A suction pad has to tilt 10 degrees every way on the end of its lifting stem, and this part is the joint's outer half. The stem ends in a half ball of 23.9 mm diameter with a 14 mm neck above it, and pulls upwards with up to 3 kN. Heights count from the pad's lip, and the ball's centre is at 9 mm. The pad's plate has a 30 mm bore with a downward-facing shoulder at 9 mm, in a recess 36.4 mm wide; a cap closes the recess at 6 mm. A coil spring, 22 mm inside and 28 outside, stands on this part at 20 mm and presses with up to 155 N. The joint is greased, near water and scale. 960 a year.

Steel turns slowly under load here, so the socket is phosphor bronze. The outside is turned from bar, and the seat is bored from the flange in a second chucking.

The ball goes in from below, through a 24 mm bore that runs into the spherical seat. Above it the mouth is 18.2 mm wide. Between the two lie 192 mm² of projected seat, so 3 kN presses with about 16 MPa. The mouth's width comes from the tilt: at 10 degrees the neck's edge reaches 9.05 mm from the axis at the top, and the mouth gives 9.1.

A flange 36 mm across and 3 mm thick fills the height between shoulder and cap and lifts the pad. The body is 29.9 mm, a sliding fit in the plate. The flat top is wide enough for the whole spring, which thereby pushes the pad level.

The model, in FreeCAD:

```python
"""Ball socket. The pad hangs on its flange, and the lower spring stands on its top. It is packed with waterproof grease, which keeps scale and water out."""

import math
import FreeCAD as App
import Part
from FreeCAD import Vector

PLATE_BOTTOM = 3
BALL_D = 24
BALL_Z = 9
BALL_MOUTH_D = 18.2
SOCKET_D, SOCKET_TOP, SOCKET_FLANGE_D, SOCKET_FLANGE_T, SOCKET_PLAY = 30, 20, 36, 3, 0.1
BALL_CAP_T = 3
BALL_MOUTH_Z = BALL_Z + math.sqrt(BALL_D ** 2 - BALL_MOUTH_D ** 2) / 2
BALL_CAP_TOP = PLATE_BOTTOM + BALL_CAP_T
SOCKET_SHOULDER = BALL_CAP_TOP + SOCKET_FLANGE_T

ball, mouth, body, flange = BALL_D / 2, BALL_MOUTH_D / 2, (SOCKET_D - SOCKET_PLAY) / 2, SOCKET_FLANGE_D / 2
half_angle = math.atan2(BALL_MOUTH_Z - BALL_Z, mouth) / 2
arc = Part.Arc(
    Vector(ball, 0, BALL_Z),
    Vector(ball * math.cos(half_angle), 0, BALL_Z + ball * math.sin(half_angle)),
    Vector(mouth, 0, BALL_MOUTH_Z),
).toShape()
outline = Part.makePolygon([Vector(x, 0, z) for x, z in [
    (mouth, BALL_MOUTH_Z), (mouth, SOCKET_TOP), (body - 0.5, SOCKET_TOP), (body, SOCKET_TOP - 0.5), (body, SOCKET_SHOULDER), (flange, SOCKET_SHOULDER),
    (flange, BALL_CAP_TOP), (ball + 0.5, BALL_CAP_TOP), (ball, BALL_CAP_TOP + 0.5), (ball, BALL_Z)]])
profile = Part.Face(Part.Wire([arc] + outline.Edges))
socket = profile.revolve(Vector(0, 0, 0), Vector(0, 0, 1), 360)

result = socket
Part.show(result)
```
